The top of a robot's column is open and needs a cover that customers see through glass. The column is an aluminium extrusion, cut at a slope of 10° that falls toward the front.

In the plane of the cut, from the column's middle, with y to the rear:

- The outline is symmetrical. Its corners are (±38, -71.1) with a 5 mm radius, (±62, -15.2) with 60 mm, and (±62, 71.1) with 25 mm.
- M3 threads, 7 mm deep and square to the cut, are at (±39, -51.8) and (±49, 57.9).
- The front has a slot 64 mm wide that the cover must bridge.
- No load but cleaning by hand. Steam and splashes occur.
- Nothing should stand proud that would hold water.
- It must come off for service of the bearing below.
- Yearly need: 120.

A lid with no load is chosen for its looks and its screws. It should match the column, so I mill it from 6061-T6 plate and anodise it.

The outline is the column's own, longer by 1.5% from front to rear because of the sloping cut. Cap and column therefore end flush all round. A folded sheet lid would need an edge bent round three different radii.

The thickness is 6 mm. That leaves a 4 mm upright edge under a 2 mm chamfer, and it bridges the 64 mm slot without a rib.

Four countersunk M3 x 10 screws hold it. Their heads lie level with the surface, so water runs off down the slope. With 6 mm of cap, 4 mm of each screw is left for the column's thread. All features are on one side, and the underside is plain.

The part in CadQuery (millimetres):

```python
"""Column cap."""

import math
import cadquery as cq

CLEAR = {3: 3.4, 4: 4.5, 5: 5.5, 6: 6.6, 8: 9}
SIDES = (-1, 1)
COLUMN = (124, 140)
COLUMN_SLOT = 64
COLUMN_SLOPE = 10
COLUMN_CAP = 6
COLUMN_SCREWS = [(s * x, y) for s in SIDES for x, y in ((39, -51), (49, 57))]


def column_skin():
    x, y = COLUMN[0] / 2, COLUMN[1] / 2
    return [(COLUMN_SLOT / 2 + 6, -y), (x, -15), (x, y)]


STRETCH = 1 / math.cos(math.radians(COLUMN_SLOPE))
CAP_SCREWS = [(x, y * STRETCH) for x, y in COLUMN_SCREWS]

half = [(x, y * STRETCH) for x, y in column_skin()]
cap = (
    cq.Workplane("XY")
    .polyline(half + [(-x, y) for x, y in half[::-1]])
    .close()
    .extrude(COLUMN_CAP)
    .edges("|Z and (not (<Y or >Y))")
    .fillet(60)
    .edges("|Z and >Y")
    .fillet(25)
    .edges("|Z and <Y")
    .fillet(5)
    .faces(">Z")
    .edges()
    .chamfer(2)
)
cap = (
    cap.faces(">Z")
    .workplane(origin=(0, 0, COLUMN_CAP))
    .pushPoints(CAP_SCREWS)
    .cskHole(CLEAR[3], 2 * 1.12 * 3, 90)  # ISO 10642
)

result = cap
```
